A catapult pulls our survey drone forward by a ring of 5 mm bar, with 350 N. Design the piece under the belly that takes the ring and lets it go by itself when the catapult stops.

Take the foremost point of the ring's bar as datum, on the aircraft's centreline. A 4 mm plywood keel stands upright beside the centreline, with its near face 1.14 mm to the left. At this point it reaches from about 5 to 39 mm above the datum, and it has lightening holes whose edges lie 28 mm ahead and 38 mm aft. The belly skin lies about 4 mm above the datum, with a slot 41 mm long and 3.5 mm wide centred 2 mm aft of it.

Nothing may hang more than 12 mm below the datum, because the landing skid needs its stroke. It meets dust, grass and stones. 150 a year.

Stones and a steel ring will scrape this piece, so I choose stainless 304 sheet, 2.28 mm thick, laser cut and tumbled. Bolted to the keel's near face, its middle plane falls on the centreline and the pull does not yaw the aircraft.

The throat is a 6 mm slot, closed ahead and open aft. The ring pulls on the closed end; when the catapult stops, the aircraft runs on and the ring slides out behind. Pressure from the bar is 350 / (5 x 2.28) = 31 MPa.

Three M3 holes stand 22 mm above the throat, 13 mm apart. The pull's moment, 350 x 22 = 7,700 N mm, puts 296 N on each outer bolt; with its share of the pull that makes 318 N. The plywood then sees 318 / (3 x 4) = 27 MPa, the spot to prove by a pull test. The foot ends 9 mm below the datum.

CAD program (CadQuery, mm):

```python
"""Launch hook. x runs aft, y up and z to the left; the brief's datum lies at x = -2, y = -90, z = 0."""

import cadquery as cq

HOOK_T, HOOK_BOLTS, HOOK_BOLT_Z, HOOK_LONG, HOOK_THROAT_Z, HOOK_FOOT_Z = 2.28, 26, -68, 36, -90, -99

HOOK_HOLES = [(k * HOOK_BOLTS / 2, HOOK_BOLT_Z) for k in (-1, 0, 1)]

half, throat_z = HOOK_LONG / 2, HOOK_THROAT_Z

# for the catapult's ring
slot = (
    cq.Workplane("XY")
    .center(half, throat_z)
    .slot2D(2 * half + 4, 6)
    .extrude(HOOK_T, both=True)
)

result = (
    cq.Workplane("XY")
    .polyline([
        (-half, HOOK_BOLT_Z + 7),
        (-half, throat_z + 4),
        (-half + 10, HOOK_FOOT_Z),
        (half - 2, HOOK_FOOT_Z),
        (half - 2, throat_z + 3),
        (half, throat_z + 3),
        (half, HOOK_BOLT_Z + 7),
    ])
    .close()
    .extrude(HOOK_T / 2, both=True)
    .cut(slot)
    .edges("|Z and (<Y or >Y)")
    .fillet(3)
    .faces(">Z")
    .workplane(origin=(0, 0, 0))
    .pushPoints(HOOK_HOLES)
    .hole(3.2)
)
```
